This piece holds the forward camera behind the nose of a patrol robot and frames its lens; we need 60 a year.

The nose is a painted plastic shell, 3 mm thick, that leans back by 24 degrees. It has a 20 mm round hole, bored level, 644 mm above the ground on the centre line. The camera must look level, straight ahead. Its mounting face is 48 × 30 mm, with two screw holes 38 mm apart, left and right of the lens. The lens barrel is 14 mm across and stands 22 mm in front of that face; it should end just behind the skin. An O-ring of 15 mm bore and 2.5 mm cord seals between camera and mount.

Rain runs down the nose all year. The camera weighs 70 g and has to come off from inside, without touching the bond to the shell.

The camera looks level while the nose leans by 24 degrees, so the mount is a wedge. Its upright back carries the camera 25.5 mm behind the skin, which puts the end of the lens 3.5 mm inside on its axis. The lean takes up most of that: at the top of the barrel, 7 mm higher, the skin lies 3.2 mm further back, so the barrel's upper edge ends 0.3 mm inside. With the back at 24 mm, that edge would stand 1.2 mm out of the nose. The front follows the shell's inner face. The block is therefore about 15 mm thick at its top edge and 29 at its bottom. Printing in black PA12 gives that shape without a tool, and black keeps reflections off the lens.

The 48 × 30 mm flange, as large as the camera's face, is bonded inside the nose. A 19.4 mm tongue fills the shell's hole and ends level with the paint. The barrel passes a 14.6 mm bore.

In the back, a 21.5 mm counterbore, 1.9 mm deep, squeezes the O-ring by a quarter. Two 2.3 mm pilot holes, 9 mm deep, take tapping screws, so the camera comes off and the bond stays whole.

The model, in CadQuery:

```python
"""Front bezel."""

import math
import cadquery as cq

WALL, BOND = 3, 0.15  # formed ASA, bond line
BELT_Z = 370
DECK_Z = 837
CANOPY_Z = 1104
SHELL_ROWS = ((BELT_Z, 335, 523, 528, 13, 9), (640, 294, 417, 480, 8, 8.5), (DECK_Z, 245, 322, 437, 6, 8), (CANOPY_Z, 167, 180, 328, 4, 7))
CUP_PLAY = 0.3
FRONT_CAMERA_Z, BEZEL_D = 644, 20
PILOT_D = 2.3
CAMERA_W = 30
CAMERA_BACK = 25.5  # keeps the upper edge of the lens barrel inside the leaning skin
CAMERA_PITCH = 38
LENS_D = 14
LENS_RING_SEAT = (21.5, 1.9)


def row_at(rows, z):
    """The plan outline at a height, on smooth curves through the rows."""
    return [sum(r[i] * math.prod((z - s[0]) / (r[0] - s[0]) for s in rows if s is not r) for r in rows) for i in range(1, 6)]


def skin_point(rows, z, turn):
    """A point of the outline at a height; turn runs from the tail over the left flank."""
    half, nose, tail, nose_n, tail_n = row_at(rows, z)
    across, along = math.sin(turn), math.cos(turn)
    reach, n = (tail, tail_n) if along > 0 else (nose, nose_n)
    r = 1 / max(abs(across), abs(along))
    for _ in range(20):
        r -= ((r * across) ** 2 + abs(r * along) ** n - 1) / (2 * r * across**2 + n * abs(r * along) ** n / r)
    return cq.Vector(half * r * across, reach * r * along, z)


def skin_normal(rows, z, turn):
    around = skin_point(rows, z, turn + 0.001) - skin_point(rows, z, turn - 0.001)
    return (skin_point(rows, z + 1, turn) - skin_point(rows, z - 1, turn)).cross(around).normalized()


def ring(rows, z, inset=0, count=48):
    """The closed outline at a height, inset square to the skin."""
    points = []
    for turn in (math.tau * (k / count - 0.25) for k in range(count)):
        out = skin_normal(rows, z, turn)
        points.append(skin_point(rows, z, turn) - cq.Vector(out.x, out.y, 0) * (inset / (1 - out.z**2)))
    return cq.Wire.assembleEdges([cq.Edge.makeSpline(points, periodic=True, parameters=list(range(count + 1)))])


def hull(rows, z0, z1, inset=0):
    return cq.Solid.makeLoft([ring(rows, z0 + (z1 - z0) * k / 4, inset) for k in range(5)])


def shell_hull(inset=0):
    return cq.Workplane(obj=hull(SHELL_ROWS, BELT_Z, DECK_Z + 20, inset))


# The upright face that the camera is screwed to, behind the skin
nose = row_at(SHELL_ROWS, FRONT_CAMERA_Z)[1]
seat = cq.Workplane("XZ", origin=(0, CAMERA_BACK - nose, FRONT_CAMERA_Z))

# The flange is bonded to the inside, the tongue ends flush with the skin
flange = (
    seat.rect(CAMERA_PITCH + 10, CAMERA_W)
    .extrude(120)
    .edges("|Y")
    .fillet(6)
    .intersect(shell_hull(BOND + WALL))
)
tongue = seat.circle(BEZEL_D / 2 - CUP_PLAY).extrude(120).intersect(shell_hull())

bezel = (
    tongue.union(flange)
    .cut(seat.circle(LENS_D / 2 + 0.3).extrude(60))
    .cut(seat.circle(LENS_RING_SEAT[0] / 2).extrude(LENS_RING_SEAT[1]))
    .cut(seat.rarray(CAMERA_PITCH, 1, 2, 1).circle(PILOT_D / 2).extrude(9))
)

result = bezel
```
